A robot carries two 17 kg batteries, side by side in a sheet-metal bay. Each is 277 mm long and slides in lengthwise by hand. There is a 7 mm gap between each battery's outer side and the bay wall, and another 7 mm between its top and a flat lip 20 mm wide. Design one pad that fills either gap, so that the battery can't rattle while driving. It stays in the bay when the battery comes out, and it must not catch the battery's leading edge. Count on 0.34 g sideways, which is what the batteries feel when the robot stands across a 20 degree slope. The bay can be damp. We need 100 a year.

The pad has to press on the battery yet let it slide in. I cut it from closed-cell EPDM foam, which takes up no water, and glue it to the bay. Bare foam would grip the battery's plastic case, so smooth slip tape covers the ramp and the face that the battery rubs.

It is 10 mm thick, so the 7 mm gap squeezes it by 30 percent. It is also 10 mm wide, which fits the 20 mm lip. At 240 mm long it supports most of the battery's length. The batteries touch, so one side pad takes the push of both: 34 kg × 0.34 g = 113 N. Spread over 210 × 10 mm of full-height foam, that is only 0.054 MPa.

The end that faces the hatch slopes down over 30 mm to a height of 4 mm. The battery's edge therefore enters with 3 mm to spare and presses the foam down as it slides; a square end would stand 3 mm in its way. The whole shape is one side profile, cut from 10 mm sheet with a blade and no mould. The same pad serves side and top.

The part in FreeCAD (millimetres):

```python
"""Keeper pad. Its ramp faces the hatch."""

import FreeCAD as App
import Part
from FreeCAD import Vector

KEEPER_PAD = (240, 10, 10)
PAD_RAMP = (30, 6)

(length, high, width), (run, fall) = KEEPER_PAD, PAD_RAMP

# without the slip tape on the face that the battery rubs
corners = [(0, 0), (length, 0), (length, high - fall), (length - run, high), (0, high)]
points = [Vector(x, y, -width / 2) for x, y in corners]
outline = Part.makePolygon(points + points[:1])
piece = Part.Face(outline).extrude(Vector(0, 0, width))

result = piece
Part.show(result)
```
